- Job: one of two hinged covers that shut the opening round a rocket nozzle against dust, once, after the burn.
- Datum: a point on the nozzle's axis, 142 mm above its exit. The exit is 330 mm across and stays inside the shut covers.
- The covers hang through a round hole of 222.5 mm radius, in a sheet whose top face is 42 mm below the datum. Shut, each should reach at least 15 mm above that face.
- Each cover is welded to two hinge arms, whose inner faces lie 200 mm to either side of the datum.
- A strip 20 mm wide and 1 mm thick, glued to the outside of one cover, laps the seam between the two.
- The hinge lies 22 mm beside and 22 mm below the datum; the swing is 65 degrees.
- Small springs move it, so it must be light: under 0.5 kg.
- Vacuum; open during the burn.
- 2 a year.

Two limits almost fix the curve. The nozzle's rim is √(142² + 165²) = 218 mm from the datum, and a sphere that passes the hole can have at most √(222.5² + 42²) = 226 mm radius. I choose a sphere of 225 mm outside and 224 mm inside. Shut, it clears the rim by 6 mm and the hole by 1.4 mm. The hinge lies off the sphere's centre, so the swing carries that centre 7 mm sideways and 33 mm down; fully open, the shell's ends clear the hole by only about 1 mm.

Each shell covers 85 degrees. Between the two, when shut, a slit of 1.4 mm remains, which the glued strip covers. Shut, its upper edge ends about 20 mm below the datum, so it stands some 20 mm above the sheet. The poles are cut off flat at 200 mm on each side, where the arms close the ends.

The material is 1 mm 1050 aluminium, which is soft enough to press and welds well. The shell weighs 225 × 1.48 × 400 × 1 mm × 2.7 g/cm³ = 0.36 kg. A press tool for two pieces is dear, but a cover made of bent strips would need long welds in 1 mm sheet.

CAD program (CadQuery, mm):

```python
"""Nozzle shell. Nearly a quarter sphere, without its poles, hollow side up, about the sphere's centre.

That centre is the datum when the shell is shut; the shell is then turned 42.5 degrees about Y, toward its hinge.
"""

import math
import cadquery as cq

SHELL_R = 225
SHELL_T = 1
SHELL_HALF = 200
SHELL_SPAN = 85

x = (SHELL_R + 9) * math.tan(math.radians(SHELL_SPAN / 2))
wedge = (
    cq.Workplane("XZ")
    .polyline([(0, -1), (x, -SHELL_R - 10), (-x, -SHELL_R - 10)])
    .close()
    .extrude(SHELL_HALF, both=True)
)
shell = (
    cq.Workplane("XZ")
    .sphere(SHELL_R)
    .cut(cq.Workplane("XZ").sphere(SHELL_R - SHELL_T))
    .intersect(wedge)
)

result = shell
```
